- Fills each end of a thin square aluminium post, so that the cross bolts can't crush it. Two in each boat, 20 a year.
- Datum: the post's end, on its axis; z runs into the post.
- The post is 27.6 mm square inside.
- A 5 mm thick web stands across the middle of the post, from wall to wall, and reaches 18.5 mm in.
- Two M3 bolts cross post and web at right angles to the web. They lie at z = 10, 9 mm to each side of the axis, and clamp with about 500 N each.
- At the post's top end an aerial socket, 8 mm across flats, sits 8 mm from the axis beside the web, midway between the bolts. Its 3 mm lead runs on down the post. At the bottom end there is a 6.5 mm drain hole instead, as far from the axis on the web's other side, which must stay open.
- Damp, with motor vibration.

The bolts squeeze wall, filler, web, filler and wall, so material is needed only round the bolts. The fork has four legs, each 8.5 x 11.1 mm, that fill the space between web and wall. A 6 mm bridge joins them past the web's edge, so the fork goes in as one piece.

Each bolt presses the leg on 8.5 x 18.5 mm of web less its hole, about 148 mm². 500 N gives 3.4 MPa there. The leg is pressed harder at the post's wall, under the nut, which is 5.5 mm across. The 1.2 mm wall spreads the load to a circle of about 7.9 mm; less the hole, that is 40 mm² and 12.5 MPa. ABS yields at about 40 MPa, so it bears this too.

Between the legs, 10.4 mm wide notches run the whole length on both sides. They pass the socket, which is 9.2 mm over its corners, and the lead. With a notch on each side, the same fork fits both ends of the post.

The outside is 27.4 mm square and the slot 5.2 mm wide, for a sliding fit. It is 28 mm long, and is printed with its legs up, without support.

The model, in build123d:

```python
"""Post fork. Fills the post's end on both sides of the webs, from z = 0 inward."""

from build123d import *

M3_HOLE = 3.4
EDGE_BREAK = 0.5
ANGLE_T = 1.5
FLAT_T = 2
WEB_HOLE_Z = 11.5
MOTOR_POST_X = -157
MOTOR_POST = 30
MOTOR_POST_WALL = 1.2
POST_BOLT_PITCH = 18
WEBS = FLAT_T + 2 * ANGLE_T
SLOT_W, SLOT_L, FORK_H, FORK_NOTCH, FORK_PLAY = WEBS + 0.2, 22, 28, 10.4, 0.2  # a fork in each end of the post bears its bolts
POST_BOLTS_X = (MOTOR_POST_X - POST_BOLT_PITCH / 2, MOTOR_POST_X + POST_BOLT_PITCH / 2)
UP = (Align.CENTER, Align.CENTER, Align.MIN)


def post_filler(height, bolts):
    """Slides into the motor post, so that the bolts, at (x, z), can't crush it. Its notches pass the aerial's socket and lead."""
    side = MOTOR_POST - 2 * MOTOR_POST_WALL - FORK_PLAY
    with BuildPart() as filler:
        with BuildSketch():
            RectangleRounded(side, side, 1)
            with GridLocations(0, (side + SLOT_W) / 2, 1, 2):
                Rectangle(FORK_NOTCH, (side - SLOT_W) / 2, mode=Mode.SUBTRACT)
        extrude(amount=height)
        chamfer(filler.faces().sort_by(Axis.Z)[-1].edges(), EDGE_BREAK)
        with Locations([Location((x - MOTOR_POST_X, 0, z), (90, 0, 0)) for x, z in bolts]):
            Hole(M3_HOLE / 2)
    return filler.part


with BuildPart() as fork:
    add(post_filler(FORK_H, [(x, WEB_HOLE_Z - ANGLE_T) for x in POST_BOLTS_X]))
    Box(MOTOR_POST, SLOT_W, SLOT_L, align=UP, mode=Mode.SUBTRACT)

result = fork.part
```
